This is the inboard half of a small greased gearbox that carries a robot car's wheel. Depths run inboard from the joint face; x runs from the wheel shaft's axis toward the motor.

- Wheel shaft: journal 5.68 mm across at 1.05 deep, tapering to 5.53 at 9.3.
- Idler on that shaft: 18.2 across, back face 1.0 deep.
- Steel pin, 2 mm, at x = 11.6, foot 8.2 deep. Its crown gear is 13.8 across, back face 4.2 deep.
- Motor: axis along x in the joint plane, front at x = 25.5; 20.1 across, 15.1 over flats, nose 6.15. It slides in from behind.
- Motor strap: hooks at x = 31.5 through a window 4.6 wide.
- Cover: 1.5 mm pegs, 2 long, at (−8.2, ±8.2); 2 mm tapping screws, 6.6 deep, at (22.7, ±4.8).
- M3 bolts at (21, ±8.75), clamping a flat face 9.3 deep.

The wheel load is 29 N, 24.2 outboard of the joint. 20,000 a year.

Everything is stacked from the joint face, so I mould the case in ABS and let it draw straight off a core there, with 1.4 mm walls and 1° of draft.

The overhung wheel needs a long bearing. A boss rises round the shaft to 1.05 mm deep and makes the bore 8.25 mm long. The bore tapers with the journal and keeps 0.15 mm of play. The boss's top is also the idler's thrust face, 0.05 mm behind the gear.

The pin stands in a blind bore, 0.02 mm tight, with 1.1 mm of wall under its foot. A shorter boss supports it up to the crown gear.

Behind the gears, half a flat-sided cradle holds the motor with 0.1 mm all round and has a lead-in at its mouth. A hook 1.3 mm high takes the strap. A small lug with a 2.6 mm hole stands at the front.

The model, in FreeCAD:

```python
"""Gearbox case. The inboard half, below z = 0; it carries the gears while they are stacked."""

import FreeCAD as App
import Part
from FreeCAD import Vector
from math import radians, sqrt, tan

BOX_FRONT, BOX_REAR, BOX_H, BOX_HALF, BOX_WALL, BOX_CORNER = -11.2, 26, 22.4, 9.3, 1.4, 5.5
BOX_IN = BOX_HALF - BOX_WALL
DRAFT = 1
LUG_L, LUG_W, LUG_T, LUG_HOLE = 4.6, 5.2, 2.4, 2.6
BOLT_X, BOLT_PITCH, BOLT_HOLE = 21, 17.5, 3.1  # TT gearmotor fixing
BOX_SCREW_X, BOX_SCREW_Y, BOX_SCREW_SEAT, BOX_SCREW_BOSS = 22.7, 4.8, 7.4, 5.6
BOX_SCREW_L = 14
BOX_SCREW_PILOT = 1.6
PEG_X = -8.2
PEG_Y = 8.2
PEG_D = 1.5
MOTOR_X, BULKHEAD_T = 25.5, 1.6
CRADLE_END, CRADLE_HALF, CRADLE_PLAY = 36.3, 8.7, 0.1
HOOK_X, HOOK_L, HOOK_W, HOOK_H = 31.5, 3.5, 4, 1.3
JOURNAL_D = 5.8
JOURNAL_HALF = 10.2
FINE_DRAFT = 0.55
PIN_D = 2
PIN_FOOT = -8.2
JOURNAL_RUN = 0.15
SLIP = 0.1
PUSH = 0.02
LEAD_IN = 0.3
THRUST_GAP, END_PLAY = 0.05, 0.2  # between the gears of a stack, and over its top
PIN_X = 11.6  # the centre distance of all three spur meshes
CROWN_Z = (-4.2, -2.8, -1.75, 2.85)  # back, tooth root, tooth tip, top of the pinion
IDLER_Z = (-1, 1.2, 4.9)  # back, top of the wheel, top of the pinion
OUTPUT_Z = (IDLER_Z[2] + THRUST_GAP, 7.6, BOX_IN - END_PLAY)  # back, top of the wheel, top of the collar
MOTOR_D = 20.1
MOTOR_FLATS = 15.1
MOTOR_L = 25
NOSE_D = 6.15

X_AXIS, Z_AXIS = Vector(1, 0, 0), Vector(0, 0, 1)


def outline(*corners, y=0):
    """A closed outline through corners (x, z)."""
    points = [Vector(x, y, z) for x, z in corners]
    return Part.Face(Part.makePolygon(points + points[:1]))


def slab(width, *corners):
    """An outline through corners (x, z), extruded to a width centred on y = 0."""
    return outline(*corners, y=-width / 2).extrude(Vector(0, width, 0))


def two_flats(d, flats, x):
    """A circle across the motor's axis at x, with flats toward +z and -z."""
    r, v = d / 2, flats / 2
    u = sqrt(r ** 2 - v ** 2)
    a, b, c, e = Vector(x, u, -v), Vector(x, u, v), Vector(x, -u, v), Vector(x, -u, -v)
    return Part.Wire([
        Part.Arc(a, Vector(x, r, 0), b).toShape(),
        Part.LineSegment(b, c).toShape(),
        Part.Arc(c, Vector(x, -r, 0), e).toShape(),
        Part.LineSegment(e, a).toShape(),
    ])


def cone(d, z0, z1, at=(0, 0), draft=DRAFT):
    """A boss or core pin, d across at z0, that narrows toward z1."""
    height = abs(z1 - z0)
    return Part.makeCone(d / 2, d / 2 - height * tan(radians(draft)), height,
                         Vector(*at, z0), Vector(0, 0, 1 if z1 > z0 else -1))


def rod(d, z0, z1, at=(0, 0)):
    return Part.makeCylinder(d / 2, z1 - z0, Vector(*at, z0))


def block(x, x_top, y, y_top, height):
    """A block on z = 0 between two x and from -y to y, with other limits at its top."""
    wedge = Part.makeWedge(x[0], 0, -y, -y_top, x_top[0], x[1], height, y, y_top, x_top[1])
    return wedge.rotated(Vector(0, 0, 0), X_AXIS, 90)


def round_top(shape, height, radius):
    return shape.makeFillet(radius, [e for e in shape.Edges if e.CenterOfMass.z > height - 0.01])


def journal_bore():
    """The running fit round the output shaft's inboard journal, in the idler and in the case."""
    return cone(JOURNAL_D + JOURNAL_RUN, OUTPUT_Z[0], -JOURNAL_HALF, draft=FINE_DRAFT)


BOLTS = [(BOLT_X, s * BOLT_PITCH / 2) for s in (-1, 1)]
BOX_SCREWS = [(BOX_SCREW_X, s * BOX_SCREW_Y) for s in (-1, 1)]
PEGS = [(PEG_X, s * PEG_Y) for s in (-1, 1)]


def housing_half():
    """What case and cover share, standing on the parting face at z = 0: shell, motor cradle and strap hook."""
    h, inner, bulkhead = BOX_H / 2, BOX_H / 2 - BOX_WALL, MOTOR_X - BULKHEAD_T
    slope, fine_slope = tan(radians(DRAFT)), tan(radians(FINE_DRAFT))

    # Room for the gears, less the posts; the slivers behind the posts stay solid
    inset = BOX_IN * slope
    front = BOX_FRONT + BOX_WALL
    room = block((front, bulkhead), (front + inset, bulkhead - inset), inner, inner - inset, BOX_IN)
    room = round_top(room, BOX_IN, 0.4)
    # Each post is turned so that its seam lies in the wall
    for d, places, turn in ((PEG_D + 2.4, PEGS, 0), (BOLT_HOLE + 2.3, BOLTS, 180), (BOX_SCREW_BOSS + 0.3, BOX_SCREWS, 180)):
        room = room.cut([cone(d, BOX_IN, 0, at).rotated(Vector(*at, 0), Z_AXIS, turn) for at in places])
    room = max(room.Solids, key=lambda s: s.Volume)

    # Pocket for the motor, with a drafted face on the bulkhead
    flat = MOTOR_FLATS / 2 + CRADLE_PLAY
    seat = MOTOR_FLATS / 2 - 0.6
    pocket = Part.makeCylinder(MOTOR_D / 2 + CRADLE_PLAY, MOTOR_L, Vector(bulkhead, 0, 0), X_AXIS)
    pocket = pocket.common(slab(BOX_H,
                                (MOTOR_X + (-flat - seat) * fine_slope, -flat),
                                (bulkhead + MOTOR_L, -flat),
                                (bulkhead + MOTOR_L, flat),
                                (MOTOR_X + (flat - seat) * fine_slope, flat)))

    # Drafted shell, with round corners at the front
    inset = BOX_HALF * slope
    corner_x, corner_y = BOX_FRONT + BOX_CORNER, h - BOX_CORNER
    half = block((corner_x, BOX_REAR), (corner_x, BOX_REAR - inset), h, h - inset, BOX_HALF)
    parts = [block((BOX_FRONT, corner_x), (BOX_FRONT + inset, corner_x), corner_y, corner_y, BOX_HALF)]
    for y, turn in ((corner_y, 90), (-corner_y, 180)):
        centre = Vector(corner_x, y, 0)
        corner = Part.makeCone(BOX_CORNER, BOX_CORNER - inset, BOX_HALF, centre, Z_AXIS, 90)
        parts.append(corner.rotated(centre, Z_AXIS, turn))
    half = round_top(half.fuse(parts).removeSplitter(), BOX_HALF, 0.4)

    cradle = Part.makeCylinder(h - 0.05, CRADLE_END - MOTOR_X, Vector(MOTOR_X, 0, 0), X_AXIS)
    cradle = cradle.common(slab(BOX_H, (MOTOR_X, 0), (CRADLE_END, 0),
                                (CRADLE_END - CRADLE_HALF * slope, CRADLE_HALF), (MOTOR_X, CRADLE_HALF)))
    lead = HOOK_H - 0.2  # lead-in for the strap
    hook_end, hook_top = HOOK_X + HOOK_L, CRADLE_HALF + HOOK_H
    hook = slab(HOOK_W, (HOOK_X, CRADLE_HALF), (hook_end, CRADLE_HALF), (hook_end, hook_top - lead),
                (hook_end - lead, hook_top), (HOOK_X, hook_top))
    half = half.fuse([cradle, hook]).removeSplitter()
    half = half.cut(room).cut(pocket)

    # Bore for the motor's nose, and the lead-ins of bore and cradle
    nose = (NOSE_D + SLIP) / 2
    bore = outline((bulkhead - BOX_SCREW_BOSS, 0), (bulkhead - BOX_SCREW_BOSS, -nose), (MOTOR_X - 0.4, -nose),
                   (MOTOR_X + 0.4, -nose - 0.6), (MOTOR_X + 0.4, 0))
    half = half.cut(bore.revolve(Vector(0, 0, 0), X_AXIS, 360))
    half = half.cut(Part.makeLoft([two_flats(MOTOR_D + over, MOTOR_FLATS + over, x)
                                   for x, over in ((CRADLE_END - 1.2, 0), (CRADLE_END + 0.1, 0.9))], True, False))
    half = half.cut([cone(BOLT_HOLE + 0.2, 0, BOX_HALF, at, 0.6) for at in BOLTS])
    return half.removeSplitter()


idler_seat, crown_seat, pilot_end = IDLER_Z[0] - THRUST_GAP, CROWN_Z[0] - THRUST_GAP, BOX_SCREW_SEAT - BOX_SCREW_L - 0.8

case = housing_half().mirror(Vector(0, 0, 0), Z_AXIS)
lug = Part.makeBox(LUG_L + 0.5, LUG_W, LUG_T, Vector(BOX_FRONT - LUG_L, -LUG_W / 2, -LUG_T))
lug = lug.cut(rod(LUG_HOLE, -LUG_T, 0, (BOX_FRONT - LUG_L / 2, 0)))
case = case.fuse([
    lug,
    cone(JOURNAL_D + 2.1, -BOX_IN, idler_seat, draft=FINE_DRAFT),
    cone(PIN_D + 3, -BOX_IN, crown_seat, (PIN_X, 0)),
]).removeSplitter()
case = case.cut(journal_bore())
case = case.cut([cone(JOURNAL_D + 0.7, idler_seat, idler_seat - 0.4, draft=45),
                 cone(PIN_D + 0.6, crown_seat, crown_seat - 0.4, (PIN_X, 0), 45)])
case = case.cut(rod(PIN_D - PUSH, PIN_FOOT, 0, (PIN_X, 0)))
case = case.cut([cone(PEG_D - PUSH, 0, -BOX_IN + 1, at, FINE_DRAFT) for at in PEGS])
case = case.cut([cone(d + 2 * LEAD_IN, 0, -LEAD_IN - 0.1, at, 45)
                 for d, places in ((PEG_D, PEGS), (BOX_SCREW_PILOT, BOX_SCREWS)) for at in places])
case = case.cut([cone(BOX_SCREW_PILOT, 0, pilot_end, at, FINE_DRAFT) for at in BOX_SCREWS])

result = case.removeSplitter()
Part.show(result)
```
